- Passes a spring's force to the moving ear of a hand-folded hinge, so that friction holds the arm where it is left.
- Datum: top face of the hinge's lower lug, depths measured down. The nylon lug is 8.5 thick. Its lowest 3 mm is a round pocket, 13 across.
- The ear's underside is 0.3 above the datum and swings through 135°.
- An upright M6 screw runs through everything to a lock nut below.
- On that screw, under this part, sit disc springs 12.5 x 6.2, 3.0 high as fitted. They press up with 1,200 N.
- No spring force may reach the lug, and the nut must stay clear of it. The swinging ear must not turn the nut.
- The hole through the lug can be moulded to any shape up to 12 across.
- Rain, dust, no greasing.
- 20,000 a year.

This piece has to slide up and down but not turn. A round body with two flats does both: 11 across the round, 9.2 across the flats, in a lug hole 0.2 larger. The ear's friction then ends in the lug and never reaches the nut.

The length is 6.3. The top stands 0.3 proud of the lug and meets the ear. The bottom ends 6.0 down, 0.5 below the pocket's floor, so the springs touch only the bush. With 3.0 of springs under it, the nut lies at 9.0, 0.5 clear of the lug.

The upper edge has a 0.3 chamfer. That leaves about 48.6 mm² on the ear: 1,200 / 48.6 = 24.7 MPa, which nylon can bear. The 6.1 bore slides on the screw.

Sintered bronze holds oil, so it needs no greasing. The section is constant, and at 20,000 a year it is pressed to shape between two punches with nothing machined.

The part in CadQuery (millimetres):

```python
"""Pinch bush. z = 0 on the springs"""

import cadquery as cq

PIVOT_HOLE = 6.1
BUSH_FLANGE = 14
PINCH_D = 11
PINCH_FLATS = 9.2
PINCH_BUSH_L = 6.3

# Round, with two flats.
flats = cq.Workplane("XY").rect(PINCH_FLATS, BUSH_FLANGE).extrude(PINCH_BUSH_L)

bush = (
    cq.Workplane("XY")
    .circle(PINCH_D / 2)
    .extrude(PINCH_BUSH_L)
    .intersect(flats)
    .faces(">Z")
    .edges()
    .chamfer(0.3)
    .faces(">Z")
    .workplane(origin=(0, 0, PINCH_BUSH_L))
    .hole(PIVOT_HOLE)
)

result = bush
```
